A forklift's front wheel turns on two ball bearings. This part holds them out from a steel arm. Distances run outward from the arm's face.

- Arm: a 60 mm bore, 40 mm deep, with six M12 threads on a 100 mm circle, the first at 30°.
- Bearings: 6212, 60 mm bore, 22 wide, starting at 36 and 101 mm, with a spacer between their inner rings.
- A self-locking shaft nut of size KM11, M55 × 2 and 11 mm thick, closes the stack at 123 mm. It needs no tab washer and no keyway in the thread.
- Wheel load: 20.4 kN upward at 82.5 mm, with shocks at door sills of up to twice that. Side force: up to 4 kN at the floor, 180 mm below the axis.
- The wheel's hub starts 20 mm from the arm at its rim, and 30 mm from it inside 152 mm diameter.
- It must unbolt from outside once the wheel is off.

Yearly need: 400.

This is a short cantilever, so the sections to check are the steps. At the inner bearing's shoulder the 60 mm journal sees 20.4 kN × 46.5 mm = 0.95 kN m, or 45 MPa; a sill doubles that to 90, and the side force adds 34. Quenched and tempered 42CrMo4 leaves a wide margin for the notch there and for the thread. The corner between journal and shoulder has a 1 mm radius, which the bearing's 1.5 mm corner clears. It raises the worst 124 MPa about 2.4 times, to 300, where the steel yields at 550 or more; a sharp corner would raise it far more and could start a crack.

Everything is concentric, so it is turned from bar and the journal ground. A spigot 30 mm deep centres it in the arm and carries the shear. The flange, 125 × 15 mm, takes six 13.5 mm holes; the screws' 12 mm heads end 3 mm short of the hub.

Between flange and bearing the diameter is 72 mm. That makes the shoulder for the inner ring, has a 3 mm fillet at the flange and still clears the screw heads. A relief separates the journal from the M55 thread.

CAD program (FreeCAD, mm):

```python
"""Stub axle."""

import math
import FreeCAD as App
import Part
from FreeCAD import Vector

UP = Vector(0, 0, 1)
CLEAR = {3: 3.4, 4: 4.5, 5: 5.5, 6: 6.6, 8: 9, 10: 11, 12: 13.5, 16: 17.5, 20: 22}  # clearance holes, ISO 273 medium


def sin(degrees):
    return math.sin(math.radians(degrees))


def cos(degrees):
    return math.cos(math.radians(degrees))


def ring(diameter, count, start=0):
    """Points on a pitch circle."""
    return [(diameter / 2 * cos(start + 360 * k / count), diameter / 2 * sin(start + 360 * k / count)) for k in range(count)]


def outline(*corners):
    """A face in the XZ plane through corners (u, v), or (u, v, radius) where a square corner is rounded."""
    points = [Vector(c[0], 0, c[1]) for c in corners]
    bends = []  # the points where each corner starts, peaks and ends
    for k, corner in enumerate(corners):
        p = points[k]
        if len(corner) == 3 and corner[2]:
            radius = corner[2]
            a = p + (points[k - 1] - p).normalize() * radius
            b = p + (points[(k + 1) % len(points)] - p).normalize() * radius
            centre = a + b - p
            bends.append((a, centre + (p - centre).normalize() * radius, b))
        else:
            bends.append((p,))
    edges = []
    for k, bend in enumerate(bends):
        edges.append(Part.LineSegment(bends[k - 1][-1], bend[0]).toShape())
        if len(bend) == 3:
            edges.append(Part.Arc(*bend).toShape())
    return Part.Face(Part.Wire(edges))


def rod(start, way, diameter, length):
    return Part.makeCylinder(diameter / 2, length, start, way)


def turned(profile):
    """A profile of (radius, z), revolved about z."""
    part = outline(*profile).revolve(Vector(0, 0, 0), UP, 360)
    return Part.makeSolid(part.Shells[0])


AXLE_SCREW_PCD = 100
AXLE_SPIGOT = 60
WHEEL_BEARING = (60, 110, 22)  # 6212
BEARING_ZS = (36, 101)
NUT_Z = BEARING_ZS[1] + WHEEL_BEARING[2]
AXLE_FLANGE, NUT_THREAD = (125, 15), (55, 2)  # KM11
JOURNAL = WHEEL_BEARING[0] / 2 - 0.005
AXLE_PROFILE = [(0, -30), (AXLE_SPIGOT / 2 - 1, -30), (AXLE_SPIGOT / 2 - 0.02, -29), (AXLE_SPIGOT / 2 - 0.02, 0), (AXLE_FLANGE[0] / 2, 0), (AXLE_FLANGE[0] / 2, AXLE_FLANGE[1]), (36, AXLE_FLANGE[1], 3), (36, BEARING_ZS[0]),
                (JOURNAL, BEARING_ZS[0], 1), (JOURNAL, NUT_Z - 5), (JOURNAL - 1, NUT_Z - 4), (26, NUT_Z - 4), (26, NUT_Z), (NUT_THREAD[0] / 2, NUT_Z), (NUT_THREAD[0] / 2, NUT_Z + 13), (26, NUT_Z + 14.5), (0, NUT_Z + 14.5)]

axle = turned(AXLE_PROFILE)
axle = axle.cut([rod(Vector(*p, 0), UP, CLEAR[12], AXLE_FLANGE[1]) for p in ring(AXLE_SCREW_PCD, 6, 30)])

result = axle
Part.show(result)
```
